This door closes the opening through which the owner checks and fills engine oil. It must come off and go back by hand, without tools, and stay shut while the machine shakes.

Datum: machine centre at ground; x outward, y rearward, z up; mm. The recess in the side panel has corners (y,z) = (31,92), (128,92), (143,122), (143,225), (31,225), radius 7, and is 3.2 deep. The panel's face is bowed, radius 1,750, with its crest at x 226, z 130; from about z 150 down it slopes in, and stands at x 218 below about z 128.

At the top, a gap 22 wide at y 87 ends at an edge at z 225, whose back is at x 214; a finger dish lies above it. At the bottom, gaps 16 wide at y 50 and 76 end at z 92, where the panel is 6.2 thick.

Outdoors, up to 40 °C, with oil on the fingers. 50,000 a year.

Tool-free opening on an oily, shaking machine points to a snap latch moulded in one piece with the door. PP bends repeatedly without cracking and resists oil, so I injection mould it in that.

The skin is 3 mm thick, follows the panel's bow and step, and leaves a 0.4 mm seam all round. Two hooks, 14 mm wide, reach behind the lower edge and 2.6 mm below it. The door goes in feet first and swings shut.

The latch is a folded leaf about 2 mm thick and 20 wide, standing in a notch in the door's top. The fold reaches 22 mm inward, which gives it length to bend. Its catch rises 0.8 mm behind the upper edge. The leaf's end stands 2 mm proud of the face, where a finger in the dish can press it down. Latch and hooks are plain sections drawn straight inward, so the mould needs no slides.

The model, in FreeCAD:

```python
"""Oil door."""

from math import hypot, sqrt
import FreeCAD as App
import Part
from FreeCAD import Vector

WALL = 3
SEAM = 0.4
FLANK_X = 226
FLANK_Z = 130
FLANK_R = 1750
SILL_X = 218
SILL = [(-30, 124), (170, 132)]  # the sill's upper edge behind the door
DOOR = [(31, 92), (128, 92), (143, 122), (143, 225), (31, 225)]
DOOR_R = 7
LATCH_Y, LATCH_W, DOOR_TABS = 87, 20, (50, 76)


def flank_x(z, t=0):
    return FLANK_X - FLANK_R + sqrt((FLANK_R - t) ** 2 - (z - FLANK_Z) ** 2)


def sill_outline(x, d):
    """The sill's outline at x, its sides and upper edge moved out by d."""
    (y0, z0), (y1, z1) = SILL
    lean = (z1 - z0) / (y1 - y0)
    rise = d * hypot(1, lean)
    points = [
        Vector(x, y0 - d, 0),
        Vector(x, y1 + d, 0),
        Vector(x, y1 + d, z1 + lean * d + rise),
        Vector(x, y0 - d, z0 - lean * d + rise),
    ]
    return Part.makePolygon(points + points[:1])


def recess(height, slope, t=0):
    """What a recess takes away: its floor is the outline, its walls open by slope. t grows it by a wall."""
    grow = t * (hypot(1, slope) - slope)
    return Part.makeLoft(
        [
            sill_outline(SILL_X - t, grow),
            sill_outline(SILL_X + height, grow + (height + t) * slope),
        ],
        True,
        True,
    )


def flank(t):
    """The bowed outer face of a side, stepped in along the sill; t lies under it."""
    low, mid, high = [Vector(flank_x(z, t), 0, z) for z in (80, 160, 240)]
    bow = Part.Arc(low, mid, high).toShape()
    back = Part.makePolygon([high, Vector(180, 0, 240), Vector(180, 0, 80), low])
    side = Part.Face(Part.Wire([bow] + back.Edges)).extrude(Vector(0, 150, 0))
    return side.cut(recess(10, 3, t))


top, foot, x = DOOR[3][1] - SEAM, DOOR[0][1] + SEAM, flank_x(DOOR[3][1])
latch = [(x - 1, top - 11), (x - 22, top - 10), (x - 22, top - 0.8), (x - 15, top - 0.4), (x - 10.2, top + 1.2), (x - 9.5, top + 1.2), (x - 9.5, top), (x + 2, top - 0.3),
         (x + 2, top - 2.1), (x - 20, top - 2.8), (x - 20, top - 8), (x - 1, top - 9)]
hook = [(SILL_X - 1, foot), (SILL_X - 1, foot + 2.5), (SILL_X - 9, foot + 2.2), (SILL_X - 9, foot - 3), (SILL_X - 6.5, foot - 3), (SILL_X - 6.5, foot - 0.3)]

# The piece of the side's face that lies within the door's outline
outline = Part.Face(Part.makePolygon([Vector(190, y, z) for y, z in DOOR + DOOR[:1]]))
door = outline.makeOffset2D(-SEAM).extrude(Vector(50, 0, 0))
door = door.makeFillet(DOOR_R - SEAM, [e for e in door.Edges if e.BoundBox.XLength > 1])
door = door.common(flank(0)).cut(flank(WALL))

door = door.cut(Part.makeBox(40, 22, 230 - (top - 9), Vector(200, LATCH_Y - 11, top - 9)))

for section, y, width in [(latch, LATCH_Y, LATCH_W)] + [(hook, y, 14) for y in DOOR_TABS]:
    profile = Part.makePolygon([Vector(px, y - width / 2, pz) for px, pz in section + section[:1]])
    door = door.fuse(Part.Face(profile).extrude(Vector(0, width, 0)))

result = door.removeSplitter()
Part.show(result)
```
